An M16 eye bolt with a 27 mm threaded shank and a 35 mm collar is the towing point of a tracked carrier. It needs a thread in the rear cross member, a mild steel tube 30 mm deep and 60 mm high with 3 mm walls and 4 mm corner radii, which has a 25 mm hole through both walls. The trailer snatches with 3,400 N, straight back and out of the tube, and can also pull somewhat sideways. The tube's front face is later welded against the hull, so nothing may stick out there, and the eye can't be held by a nut. The place is wet and muddy, and the eye must be replaceable. We need 50 a year.

Walls of 3 mm are too thin for an M16 thread, and no nut can be reached, so a solid boss carries the thread. It is turned from S235 bar, which welds well to the tube.

The shank, 24.6 mm in diameter, passes through the rear wall and reaches 2 mm into the front one. It is 29 mm long and ends 1 mm short of the tube's front face, which stays free to lie against the hull. In its 25 mm hole it has 0.2 mm of play all round, and loose like that the front wall wouldn't help. So the shank's end is welded into the front wall too, in that 1 mm step, and the weld is ground flush before the tube goes on the hull. A sideways pull is then taken at two places rather than by one wall.

The head is 38 mm across and 8 mm thick. It gives the eye's 35 mm collar a full seat and fits on the tube's flat. A 3 mm weld round it has π × 38 × 3 = 358 mm², so the snatch puts less than 10 MPa on it.

The M16 thread runs through all 37 mm: the eye's whole 27 mm engages, and the tap needs no blind end.

The part in build123d (millimetres):

```python
"""Tow boss."""

from build123d import *

UP = (Align.CENTER, Align.CENTER, Align.MIN)
DOWN = (Align.CENTER, Align.CENTER, Align.MAX)
LEAD_IN = 0.5
TOW_BOSS_D = 38
TOW_BOSS_T = 8
TOW_SHANK_D = 25
TOW_SHANK_L = 29


def rims(part, d, z):
    """The round edges of a diameter at a height."""
    return part.edges().filter_by(GeomType.CIRCLE).filter_by(lambda e: abs(e.radius - d / 2) < 0.01 and abs(e.arc_center.Z - z) < 0.01)


with BuildPart() as boss:
    Cylinder(TOW_BOSS_D / 2, TOW_BOSS_T, align=UP)
    Cylinder(TOW_SHANK_D / 2 - 0.2, TOW_SHANK_L, align=DOWN)
    chamfer(rims(boss, TOW_BOSS_D, TOW_BOSS_T) + rims(boss, TOW_SHANK_D - 0.4, -TOW_SHANK_L), LEAD_IN)
    Hole(16 / 2)  # tapped M16

result = boss.part
```
